Each of the twelve slots in a motor's stator core needs insulation between the steel and a coil of 1.12 mm enamelled wire on a 200 V class supply.

Slot outline, as distance from the motor axis and half-width: mouth edges at 38.3 and 1.5; inner corners at 39.9 and 5.5; outer corners at 50.6 and 8.4; a shallow peak at 52.8 on the centre line. Corners are rounded to 1 mm. The core is 90 mm long, and a plastic end piece with the same slots adds 2.5 mm at each end.

The winding needle enters through the mouth, so keep that open, and take as little room from the copper as you can. The winding runs near 100 °C and is varnished afterwards. Twelve per motor, 72,000 a year.

Wire room is what this piece costs, so it is thin: 0.25 mm PET, which insulates well at this voltage and stands 100 °C.

It follows the slot's walls in one strip with five creases, each rounded to 1 mm like the steel. At the mouth each edge turns in under the tooth's shoe by 3 mm. These lips keep the liner in the slot while the needle works, and they end 1.3 mm short of the mouth's edges, so the 3 mm opening stays free.

The length is 95 mm: the core's 90 plus 2.5 at each end. The liner thus runs through both end pieces and leaves no bare steel edge at the joint.

The flat blank is a plain rectangle. A laser cuts it without a die, and it is creased hot over a form so that it keeps its shape until the varnish bonds it.

The part in build123d (millimetres):

```python
"""Slot liner."""

from math import cos, pi
from build123d import *

CORE_L = 90
SLOTS, TOOTH_W, TOOTH_FROM, TOOTH_TO = 12, 10, 40, 51
SLOT_MOUTH, SHOE_TIP, SLOT_ROUND = 3, 38.3, 1
LINER_T, LINER_LIP, LINER_PROUD = 0.25, 3, 2.5


def slot_corners():
    """One slot about the x axis, from the tip of one tooth shoe round to the tip of the next."""
    flank = [tuple(Vector(x, TOOTH_W / 2).rotate(Axis.Z, -180 / SLOTS))[:2] for x in (TOOTH_FROM, TOOTH_TO)]
    side = [(SHOE_TIP, -SLOT_MOUTH / 2), *flank]
    return side + [(TOOTH_TO / cos(pi / SLOTS), 0)] + [(x, -y) for x, y in reversed(side)]


def liner_corners():
    """The slot's corners, with a short lip under each shoe."""
    tip, root, *rest = slot_corners()[:-1]
    lip = Vector(root) + (Vector(tip) - Vector(root)).normalized() * LINER_LIP
    return [(lip.X, lip.Y), root, *rest, (lip.X, -lip.Y)]


with BuildPart() as liner:
    with BuildSketch():
        with BuildLine():
            FilletPolyline(*liner_corners(), radius=SLOT_ROUND)
            offset(amount=LINER_T, side=Side.LEFT)
        make_face()
    extrude(amount=CORE_L + 2 * LINER_PROUD)

result = liner.part
```
